- This lid closes the hollow back of a leg brace on the calf's side. Coordinates are x from the middle and z above the floor, in mm.
- It lies flush in a seat 1.6 deep, from z 130 to the top, up to 36 either side. Below about z 157 the seat curves rearward.
- Screw bosses for 2.5 × 8 thread-forming screws: (±12.5, 274), (±14, 223.5), (±5, 150). Heads must lie below the calf's face.
- Loose parts in open slots behind it must stay in: an M5 nut at z 265, a 10 mm shank at z 286, and 4 mm ferrules at (±10.1, 173). Their axes lie 9 behind the calf's face.
- The nut's shelf crosses the hollow from side to side and reaches the cover. Beside the nut its top is at z 264.5.
- A plunger's shoe, 19 wide, slides on the hidden face from z 223 to 251.
- Cord sheaths leave at both sides below z 175.
- The brace flexes in use, and the cover should not be strained by it. Rain that gets in must run out.
- 5,000 a year.

A lid 1.6 mm thick fills the seat. Moulding it in PA6-GF30 lets the pegs, screw cups and drains come in one piece.

Pegs on the hidden face end at or just short of the nut, the shank and both ferrules, so these cannot leave their slots. Two lips at x ±13 locate the cover.

The screw heads sit in wells at least 2.2 mm deep. The wells are 5.6 mm wide and their bores 3.2 mm for a 2.5 mm screw, so the cover can slip about 0.3 mm when the brace bends and does not carry its load. A cup behind each well keeps 1.4 mm under the head. The middle cups stay outside the 19 mm track of the plunger's shoe.

The lower corners are cut back to about 15.5 mm half width below z 160, where the sheaths come out. Two 3 mm holes at z 134, near the foot, drain the water that reaches them. On their own they would not empty the hollow: what gets in at the top would stand up to 5 mm deep on the nut's shelf, on both sides of the nut. The brace's designer is therefore asked for two notches in that shelf's front edge, at x ±12, each 3 mm wide, 3 mm deep and open from top to bottom. The cover's hidden face is plain there and leaves them open, so this water can then run on down, and out beside the cord sheaths or through the holes. The shelf doesn't have these notches yet; until it does, this water stays in.

The part in CadQuery (millimetres):

```python
"""Spine cover. Closes the spring room, flush with the spine's inner face"""

import math
import cadquery as cq
from cadquery import Edge, Solid, Vector, Wire

AXIS_Y = -55.5  # tab, rod and spring
WALL = 2.4
RIM_Y = -46.5  # the face toward the calf
COVER_T = 1.6
SEAT_Y = RIM_Y - COVER_T
CUFF_FOOT = 205
ANKLE_PLAN = [(0, -59.5), (14, -58), (24, -53.5), (32.8, -45.8), (39.3, -35.5), (41.6, -22.5), (42.9, -9)]  # inner face of the fork, 86 clear at the ankle bones
ANKLE_RISE, ANKLE_RUN = (126, 178), 20  # between these heights it comes forward by so much
WING_FLAT, WING_R, WING_ANGLE = 31, 14, 52  # inner face: flat, bend
# edges of the spine seen from behind: x, z, draft
SIDE_EDGE = [(76, 288.5, 1.5), (50, 288.5, 1.5), (40, 289, 2), (33, 287.5, 3), (27.5, 283, 4),
             (24.5, 275, 5), (23.5, 262, 6), (22.5, 246, 8), (21.5, 229, 10), (19, 210, 11),
             (17.5, 191, 12), (17, 172, 11), (18.5, 155, 7), (22.5, 144, 3), (28, 136.5, 2),
             (35, 130, 2), (47, 121, 2)]
NOTCH_EDGE = [(0, 287.5, 3), (6, 289, 3), (13, 296.5, 2), (22, 305, 2), (32, 311, 2),
              (44, 313.3, 1.5), (64, 313.3, 1.5)]
ARCH_EDGE = [(0, 130, 2), (11, 128.5, 2), (20, 124.5, 2), (29, 118.5, 2), (35, 112, 2), (37.5, 106, 2)]
COVER_WING, COVER_PLAY = 36, 0.5  # half width of the cover's seat, beyond which the wings are solid, and the room at its ends
COVER_CORNER = [(25, 175), (16, 160), (16, 100)]  # the cover stops short of that, where the sheaths come out
COVER_SCREWS = [(12.5, 274), (14, 223.5), (5, 150)]  # x, z of each pair; the cord adjusters pass inside the middle one
WELL_D, WELL_BORE, WELL_DEPTH, WELL_FLOOR = 5.6, 3.2, 2.2, 1.4  # wide, so that the cover slips when the spine flexes
WELL_CUPS = [(7.8, 2), (6.9, 11), (7.8, 2)]  # diameter at the boss and draft of the cup behind each pair of wells
LIP_X, LIP_Z, LIP_L = 13, 189, 14
DRAIN_D, DRAIN_X, DRAIN_Z = 3, 10, 134  # two holes in the cover, at the low corners of the spring room
FERRULE_D = 4
SOCKET_X, SOCKET_Z, SOCKET_L = 10.1, 176, 5.5
NUT_AF, NUT_H, NUT_Z = 8, 4.7, 262.5  # ISO 4032 M5
TAB_SHANK_D = 10


def sin(degrees):
    return math.sin(math.radians(degrees))


def cos(degrees):
    return math.cos(math.radians(degrees))


def tan(degrees):
    return math.tan(math.radians(degrees))


def both(points):
    """A right half, listed from the middle outward, made whole from left to right."""
    return [(-p[0], *p[1:]) for p in points[:0:-1]] + list(points)


def ease(value, low, high):
    t = min(max((value - low) / (high - low), 0), 1)
    return t * t * (3 - 2 * t)


def spline(points, tangents=None):
    return Edge.makeSpline(points, tangents=tangents, parameters=list(range(len(points))), scale=False)


def lines(points):
    return [Edge.makeLine(a, b) for a, b in zip(points, points[1:])]


def stations(rows, count):
    """Even steps along an edge: the place, the way into the piece (to the right of its run), draft."""
    steps = [math.dist(a[:2], b[:2]) for a, b in zip(rows, rows[1:])]
    rates = [[(v - u) / h for u, v in zip(a, b)] for a, b, h in zip(rows, rows[1:], steps)]
    slopes = [rates[0], *([2 * p * q / (p + q) if p * q > 0 else 0 for p, q in zip(a, b)] for a, b in zip(rates, rates[1:])), rates[-1]]
    even = []
    for i in range(count):
        s, k = i * sum(steps) / (count - 1), 0
        while k < len(steps) - 1 and s > steps[k]:
            s, k = s - steps[k], k + 1
        t, h = s / steps[k], steps[k]
        even.append([(1 + 2 * t) * (1 - t) ** 2 * a + t * (1 - t) ** 2 * h * p + t * t * (3 - 2 * t) * b + t * t * (t - 1) * h * q
                     for a, b, p, q in zip(rows[k], rows[k + 1], slopes[k], slopes[k + 1])])
    out = []
    for k, (x, z, draft) in enumerate(even):
        a, b = even[max(k - 1, 0)], even[min(k + 1, count - 1)]
        out.append((Vector(x, 0, z), Vector(b[1] - a[1], 0, a[0] - b[0]).normalized(), draft))
    return out


SIDE_STATIONS = stations(SIDE_EDGE, 38)
NOTCH_STATIONS = stations(both(NOTCH_EDGE), 29)
ARCH_STATIONS = stations(both(ARCH_EDGE)[::-1], 13)


def rail(edge, y):
    """An edge's line at depth y, with its draft."""
    return [place + way * ((RIM_Y - y) * tan(draft)) + Vector(0, y, 0) for place, way, draft in edge]


def outline_form():
    """The spine as seen from behind, drawn forward with its draft."""
    wires = []
    for y in (-72, -20):
        top, right = rail(NOTCH_STATIONS, y), rail(SIDE_STATIONS, y)
        left = [Vector(-p.x, y, p.z) for p in right]
        foot = [right[-1], Vector(56, y, 50), Vector(-56, y, 50), left[-1]]
        wires.append(Wire.assembleEdges([spline(top), Edge.makeLine(top[-1], right[0]), spline(right), *lines(foot),
                                         spline(left[::-1]), Edge.makeLine(left[0], top[0])]))
    return Solid.makeLoft(wires, True)


def arch_form():
    """The opening over the heel."""
    wires = []
    for y in (-74, -18):
        arch = rail(ARCH_STATIONS, y)
        foot = [arch[-1], Vector(arch[-1].x, y, 40), Vector(arch[0].x, y, 40), arch[0]]
        wires.append(Wire.assembleEdges([spline(arch), *lines(foot)]))
    return Solid.makeLoft(wires, True)


def ankle_form():
    """The room for the ankle between the arms of the fork."""
    sections = []
    for z in range(30, 191, 8):
        run = ANKLE_RUN * ease(z, *ANKLE_RISE)
        points = [Vector(x, y + run, z) for x, y in both(ANKLE_PLAN)]
        front = Vector(points[-1].x + (58 - points[-1].y) * tan(1), 58, z)
        corners = [points[-1], front, Vector(-front.x, front.y, z), points[0]]
        curve = spline(points, [Vector(sin(1), -cos(1), 0) * 11, Vector(sin(1), cos(1), 0) * 11])
        sections.append(Wire.assembleEdges([curve, *lines(corners)]))
    return Solid.makeLoft(sections)


def leg_form():
    """All that lies ahead of the spine's inner faces."""
    (mx, my), (ex, ey) = [(WING_FLAT + WING_R * sin(a), RIM_Y + WING_R * (1 - cos(a))) for a in (WING_ANGLE / 2, WING_ANGLE)]
    calf = (
        cq.Workplane("XY", origin=(0, 0, 60))
        .moveTo(-WING_FLAT, RIM_Y)
        .lineTo(WING_FLAT, RIM_Y)
        .threePointArc((mx, my), (ex, ey))
        .lineTo(ex, 60)
        .lineTo(-ex, 60)
        .lineTo(-ex, ey)
        .threePointArc((-mx, my), (-WING_FLAT, RIM_Y))
        .close()
        .extrude(285)
    )
    return calf.union(cq.Workplane(obj=ankle_form()))


def cover_zone():
    """How far the cover reaches into wings and fork; its ends slope, for draft."""
    x0, x1 = (COVER_WING - COVER_PLAY + (y + 41) * tan(4) for y in (-70, -10))
    wings = (
        cq.Workplane("XY", origin=(0, 0, CUFF_FOOT + 2))
        .polyline([(-x0, -70), (x0, -70), (x1, -10), (-x1, -10)])
        .close()
        .extrude(330 - CUFF_FOOT - 2)
    )
    wires = []
    for y in (-70, -10):
        right = [(x - COVER_PLAY + (y + 53) * tan(3), y, z) for x, z in [(COVER_CORNER[0][0], CUFF_FOOT + 2), *COVER_CORNER]]
        points = right + [(-x, y, z) for x, y, z in right[::-1]]
        wires.append(Wire.makePolygon([Vector(*p) for p in points], close=True))
    return wings.union(cq.Workplane(obj=Solid.makeLoft(wires, True)))


def screw_places():
    """Where each cover screw's head bears."""
    places = []
    for x, z in COVER_SCREWS:
        face_y = RIM_Y if z > ANKLE_RISE[1] else min(RIM_Y, ANKLE_PLAN[0][1] + ANKLE_RUN * ease(z - WELL_D / 2, *ANKLE_RISE))
        places += [Vector(side * x, round(face_y - WELL_DEPTH, 1), z) for side in (1, -1)]
    return places


def pin_y(place, diameter, y0, y1, draft):
    """A round pin along y, of that diameter at y0; it widens toward y1 by the draft."""
    pin = Solid.makeCone(diameter / 2, diameter / 2 + (y1 - y0) * tan(draft), y1 - y0,
                         Vector(place.x, y0, place.z), Vector(0, 1, 0))
    return cq.Workplane(obj=pin)


def cover_pegs():
    """What stands on the cover's hidden face: cups for the screws, two locating lips, and pegs that hold ferrules, nut and tab in their slots."""
    pegs = [pin_y(place, WELL_CUPS[k // 2][0], place.y - WELL_FLOOR, place.y + 5, WELL_CUPS[k // 2][1]) for k, place in enumerate(screw_places())]
    blocks = [(0, NUT_Z + NUT_H / 2, 2, 3.6, AXIS_Y + NUT_AF / 2 / cos(30) + 0.1),
              (0, NOTCH_EDGE[0][1] - WALL / 2 + 0.1, TAB_SHANK_D, 2, AXIS_Y + TAB_SHANK_D / 2 + 0.2)]
    for side in (1, -1):
        blocks += [(side * LIP_X, LIP_Z, 1.4, LIP_L, SEAT_Y - 2), (side * SOCKET_X, SOCKET_Z - SOCKET_L / 2, 3.4, 3, AXIS_Y + FERRULE_D / 2)]
    for x, z, w, h, y in blocks:
        root = SEAT_Y + (1 if z > ANKLE_RISE[1] else 0.4)
        pegs.append(cq.Workplane("XZ", origin=(x, root, z)).rect(w, h).extrude(root - y, taper=1))
    return pegs


def cover_wells():
    return [pin_y(place, WELL_D, place.y, place.y + 12, 1).union(pin_y(place, WELL_BORE, place.y - 2, place.y + 1, 0.6)) for place in screw_places()]


def cover_drains():
    y = ANKLE_PLAN[0][1] - COVER_T
    return [pin_y(Vector(side * DRAIN_X, 0, DRAIN_Z), DRAIN_D, y, RIM_Y, 1) for side in (1, -1)]


leg = leg_form()
cover = (
    cq.Workplane(obj=outline_form())
    .cut(cq.Workplane(obj=arch_form()))
    .intersect(leg.translate((0, -COVER_T, 0)).intersect(cover_zone()))
)
for peg in cover_pegs():
    cover = cover.union(peg)
cover = cover.cut(leg)
for hole in cover_wells() + cover_drains():
    cover = cover.cut(hole)

result = cq.Workplane(obj=max(cover.solids().vals(), key=lambda s: s.Volume()))
```
